Behind the soft cloth on the front and back walls of a jewelry compartment there must be something that keeps the cloth flat and locates the partitions. The wall is 188 mm wide, with 50.5 mm from the soft floor to the rim; the 0.5 mm cloth covers the face and folds over the top, and the finished lining is 2 mm thick and ends 0.5 mm under the rim. Three partitions, 3 mm thick and 30 mm high, already stand on the floor at the middle of the wall and 44 mm to either side, with their ends 0.65 mm from the wall, so this piece has to go in from above and hold them upright; 40,000 are needed a year, for dry indoor use.

Card 1 mm thick is stiff enough once it is stuck to the wall, and it leaves 0.5 mm in front and behind for the cloth and what fixes it. At 40,000 a year a steel-rule die cuts the outline and slots in one stroke.

The blank is 187.7 mm long, 0.3 mm short of the wall, so it drops in without buckling. Its height is 49 mm, which leaves 1 mm for the cloth to turn over the top.

Three slots, 3.3 mm wide and 30 mm high, are open at the lower edge. The card therefore slides down over partitions that are already standing, and its slots keep their ends from moving sideways. The 19 mm of unbroken card above the slots keeps the piece in one and carries the fold.

The part in CadQuery (millimetres):

```python
"""Long card."""

import cadquery as cq

WIDTH = 200
WALL, PANEL = 6, 3  # stock MDF sheets
FIT = 0.3  # clearance, in the card's length and in its slots
IN_W = WIDTH - 2 * WALL
CASE_H, BAY_H = 111, 56
FRONT_H = CASE_H - BAY_H
VELVET, CARD, CORE = 0.5, 1, 2
FLOOR_LINER_T = CARD + VELVET
DIVIDER_T = CORE + 2 * VELVET
LINER_DROP = 0.5  # under the rims
LINER_H = FRONT_H - PANEL - FLOOR_LINER_T - LINER_DROP
DIVIDER_H = 30
SLOT_W = DIVIDER_T + FIT  # housings for the partitions' ends
COLUMNS = (-44, 0, 44)

fold_height = LINER_H - CARD / 2 - VELVET

slots = (
    cq.Workplane("XY")
    .pushPoints([(x, 0) for x in COLUMNS])
    .rect(SLOT_W, DIVIDER_T)
    .extrude(DIVIDER_H)
)

result = (
    cq.Workplane("XY")
    .box(IN_W - FIT, CARD, fold_height, centered=(True, True, False))
    .cut(slots)
)
```
